- Lies under the screw heads that hold a robot's cast aluminium arm (A356) to its shoulder reducer. Three pockets, one part in each.
- Datum: the shoulder's axis, x along the pocket's middle line, in mm.
- Screws, grade 12.9: one M12 at (44, 0); four M10 on a 58 mm radius at ±13° and ±33°.
- Preload: about 64 kN for the M12 and 44 kN for each M10. The joint passes 2,000 N m by friction.
- Pocket: 15 deep, with a flat floor. Its outline joins arcs of radius 12.9 at (38.6, 0), 11.1 at (49.1, ±33.9) and 11.7 at (60.8, ±14).
- The heads must not stand out of the pocket.
- Quantity: 1,800 a year.

Directly on the casting, the M12 head would press with 64 kN on 111 mm², or about 575 MPa. A356 would yield, and the preload that the joint lives on would be lost.

One plate under all five heads fills the pocket with 0.5 mm to spare all round. It covers about 2,400 mm², but 3 mm of steel spreads the load only about 3 mm beyond each head. The 240 kN therefore press on about 1,300 mm², with an average of 180 MPa. The M12 presses harder than that: 64 kN on about 310 mm², or 207 MPa. A356 in the T6 temper bears about 220 MPa under a screw head. That leaves 6%, and a torque wrench can miss its preload by more, so 3 mm is too thin. The pocket must become 17 deep and the plate 5 thick: the M12 then presses on about 460 mm², with about 140 MPa. Its head still ends flush, and the screws keep their length, since the arm loses under the plate what the plate gains. Until then the screws must not be tightened beyond these preloads. The plate itself still takes the heads' pressure, so it is C45, laser cut and then hardened and tempered.

The thickness is drawn as 3 mm because the pocket is 15 deep and the M12 head 12 high: the head ends flush. The holes are 13.5 and 11 mm, normal clearance, since the screws only clamp. All five heads rest wholly on the plate. It goes in bare, on a bare pocket floor, and is painted over in the arm's colour once the screws are tight: paint in the joint would creep and cost preload.

CAD program (FreeCAD, mm):

```python
"""Shoulder washer plate."""

import math
import FreeCAD as App
import Part
from FreeCAD import Vector

CLEARANCE = {3: 3.4, 4: 4.5, 5: 5.5, 6: 6.6, 8: 9, 10: 11, 12: 13.5, 16: 18}


def sin(degrees):
    return math.sin(math.radians(degrees))


def cos(degrees):
    return math.cos(math.radians(degrees))


def ring(circle, count, start=0):
    return [Vector(circle / 2 * cos(start + 360 * k / count), circle / 2 * sin(start + 360 * k / count), 0) for k in range(count)]


def grown(circles, by):
    return [(u, v, r + by) for u, v, r in circles]


def scaled(circles, scale):
    return [(scale * u, scale * v, scale * r) for u, v, r in circles]


def arcs(circles):
    """For each circle of an outline: where its arc starts, its middle and its end."""
    ways = [math.degrees(math.atan2(b[1] - a[1], b[0] - a[0]) + math.asin((a[2] - b[2]) / math.dist(a[:2], b[:2]))) for a, b in zip(circles, circles[1:] + circles[:1])]
    found = []
    for (u, v, r), come, go in zip(circles, ways[-1:] + ways, ways):
        turn = (go - come) % 360
        found.append([Vector(u + r * sin(come + turn * f), v - r * cos(come + turn * f), 0) for f in (0, 0.5, 1)])
    return found


def outline(circles):
    bends, edges = arcs(circles), []
    for (start, middle, end), following in zip(bends, bends[1:] + bends[:1]):
        edges.append(Part.Arc(start, middle, end).toShape())
        edges.append(Part.LineSegment(end, following[0]).toShape())
    return Part.Face(Part.Wire(edges))


def bores(points, m):
    """Plain clearance holes through the plate."""
    return [Part.makeCylinder(CLEARANCE[m] / 2, WASHER_PLATE + 2, p - Vector(0, 0, 1)) for p in points]


# the screws of the shoulder reducer's carrier
LARGE, LARGE_RADIUS = 12, 44
SMALL, SMALL_RADIUS = 10, 58
ANGLES = (13, 33)
WASHER_PLATE = 3  # the heads of the carrier's screws bear on hardened plates


def cluster_screws():
    """The large and the small screws in the carrier's three posts."""
    small = [p for a in ANGLES for side in (-1, 1) for p in ring(2 * SMALL_RADIUS, 3, side * a)]
    return (ring(2 * LARGE_RADIUS, 3), LARGE), (small, SMALL)


CLUSTER = [(33, 0, 11), (42, -29, 9.5), (52, -12, 10), (52, 12, 10), (42, 29, 9.5)]
size = 1.17  # the pockets' size

plate = outline(grown(scaled(CLUSTER, size), -0.5)).extrude(Vector(0, 0, WASHER_PLATE))
for points, m in cluster_screws():
    plate = plate.cut(bores(points, m))

result = plate.removeSplitter()
Part.show(result)
```
